A toy car of 110 g pulls itself along a hard indoor floor with two small tyres, and turns away from obstacles when one of them slips. Each tyre goes over a hub 5.4 mm across and 4 mm long that has six ribs, 0.25 mm proud, and a 7 mm flange on its inner side. The axle's centre is 9 mm above the floor. One tyre may carry 0.3 to 0.4 N of weight; it has to pull 0.05 N without slipping, yet let go well before 2.6 N, where the motor would stall. It is fitted without glue, and 100,000 are needed a year.

Grip matters more than wear here, so the tyre is soft: TPE, which is injection moulded in short cycles and needs no curing. With 0.3 to 0.4 N on it I expect it to slip at about 0.25 to 0.35 N, between the two limits; this depends on the floor and has to be tested.

The axle's height fixes 18 mm across, and the hub 4 mm of width. The bore is 5.0 mm, so it stretches by 8% over the hub, holds without glue and closes round the ribs.

Forty-eight fine grooves, 0.25 mm deep, run across the tread. Both edges are rounded to 0.8 mm, so the tyre turns on the spot without a sharp corner digging in. Each side has a shallow ring, 0.3 mm deep.

The part in CadQuery (millimetres):

```python
"""Tyre."""

import cadquery as cq

TYRE_D = 18.0
TYRE_W = 4.0
TREADS = 48
TREAD_DEPTH = 0.25
TYRE_RING, TYRE_RING_DEPTH = (4.1, 6.4), 0.3
DRIVE_HUB_D = 5.4
TYRE_STRETCH = 0.4

part = cq.Workplane("XY").circle(TYRE_D / 2).extrude(TYRE_W).edges("%CIRCLE").fillet(0.8)

treads = (
    cq.Workplane("XY")
    .polarArray(TYRE_D / 2, 180 / TREADS, 360, TREADS)
    .circle(TREAD_DEPTH)
    .extrude(TYRE_W)
)
part = part.cut(treads)

for z in (0, TYRE_W):
    ring = (
        cq.Workplane("XY")
        .workplane(offset=z)
        .circle(TYRE_RING[1])
        .circle(TYRE_RING[0])
        .extrude(TYRE_RING_DEPTH, both=True)
    )
    part = part.cut(ring)

bore = cq.Workplane("XY").circle((DRIVE_HUB_D - TYRE_STRETCH) / 2).extrude(TYRE_W)
result = part.cut(bore)
```
